Two cables leave a robot's forearm through its wall, hang in a free loop and enter the wrist through another wall. Each hole needs a seal that also keeps the cables off the metal edge.
- Hole: 28 mm across, in an aluminium wall at least 9 mm thick.
- Cables: 9.5 mm and 6.5 mm across, with their plugs (32 × 20 × 13 mm) already on. From the hole's centre they lie at (4, −5) and (4, 6) mm.
- The loop outside flexes with every stroke, and the cables must not creep through the hole.
- Dust, splashes and traces of grease.
- It should hold without screws.
- 600 a year.

Rubber can seal, grip and cushion at once, and NBR also bears the grease. The bush is a plain disc cut by laser from 6 mm slab, so it needs no mould and lies wholly within the 9 mm wall.

It is 29 across, 1 mm more than the hole, and stays in by its own pressure. The cable holes are 9 and 6, each half a millimetre under its cable. Pressed into the wall, the rubber closes on the cables further and holds them against the pull of the loop. The plugs are too big for these holes, so a knife slit runs from the rim to each hole and the bush is opened round the cables; the squeeze in the wall shuts the slits.

With the cables at their given places, 3.5 mm of rubber remain between the two holes, and at least 3.6 mm between a hole and the rim. That keeps both cables clear of each other and of the aluminium edge.

The model, in CadQuery:

```python
"""Cable bush."""

import cadquery as cq

CABLE_HOLE_D = 28
J4_CABLE = 9.5
SIGNAL_CABLE = 6.5
BUSH_CABLES = [(4, -5, J4_CABLE), (4, 6, SIGNAL_CABLE)]  # x and y from the hole's centre, and the cable's diameter
CABLE_BUSH_T = 6
BUSH_SQUEEZE = 1
BUSH_GRIP = 0.5


def make_cable_bush():
    """Tight in its seat and on each cable. It is slit to each hole with a knife, to take cables that have their plugs; the slits are not drawn"""
    outline = cq.Workplane("XY").circle((CABLE_HOLE_D + BUSH_SQUEEZE) / 2)
    for x, y, cable_d in BUSH_CABLES:
        outline = outline.moveTo(x, y).circle((cable_d - BUSH_GRIP) / 2)
    return outline.extrude(CABLE_BUSH_T)


result = make_cable_bush()
```
